The storage stand of a pipe welding set rests on two runners, one along each side. The whole set weighs up to 190 kg and is slung by lugs on the runners.

Distances run from the front face of the stand's front frame, backward positive.
- Two uprights and a shorter one stand on each runner, on feet 50.8 wide and 31.75 deep; their front faces are at 260, 456 and 565 mm.
- Cross rails 31.75 high lie on the ground and butt against the inner side, at 0 to 51 and 546 to 597 mm. Their ends are 266.7 mm from the stand's middle.
- Lifting lugs 72 long and 9.5 thick are welded on top, centred at -35 and 650 mm, and 309 mm from the stand's middle.
- The stand is 635 mm wide and at most 850 mm deep.
- Both ends are closed by welded caps.
- Outdoor use; 400 a year.

The uprights' feet and the 635 mm width leave 50.8 mm for the runner. I use 50.8 x 31.75 mm tube laid flat, so that it is as high as the cross rails and both lie on the ground.

The worst case is slinging. Half the set, 932 N, at the middle of the 685 mm between lugs gives 160 N m. On a section modulus of about 2.4 cm³ with a 1.5 mm wall that is under 70 MPa, so S235 has ample reserve for a jerk.

The length is 767 mm, 5 mm past each lug, which leaves room for a weld round the lug's end. Both ends are sawn square for their caps. As the caps seal the tube, a 4 mm breather lets hot air out during welding and coating. It is half way along the underside, where rain can't fall in.

CAD program (OpenSCAD, mm):

```openscad
// Runner. z runs backward from its front end, which lies at -76 mm in the stand; +y is down.

$fn = 96;

TUBE_W = 50.8;
TUBE_T = 31.75;
TUBE_WALL = 1.5;
TUBE_R = 3;
RUNNER_FRONT = -76;
RUNNER_REAR = 691;
BREATHER_D = 4;

module rounded_rectangle(width, height, r) {
    offset(r = r)
        square([width - 2 * r, height - 2 * r], center = true);
}

// Tube along z from 0, its width along x.
module box_tube(length, width = TUBE_W) {
    linear_extrude(height = length)
        difference() {
            rounded_rectangle(width, TUBE_T, TUBE_R);
            rounded_rectangle(width - 2 * TUBE_WALL, TUBE_T - 2 * TUBE_WALL, TUBE_R - TUBE_WALL);
        }
}

module rail() {
    length = RUNNER_REAR - RUNNER_FRONT;
    difference() {
        box_tube(length);
        // Breather, through the +y wall only
        translate([0, 0, length / 2])
            rotate([-90, 0, 0])
                cylinder(d = BREATHER_D, h = TUBE_W);
    }
}

rail();
```
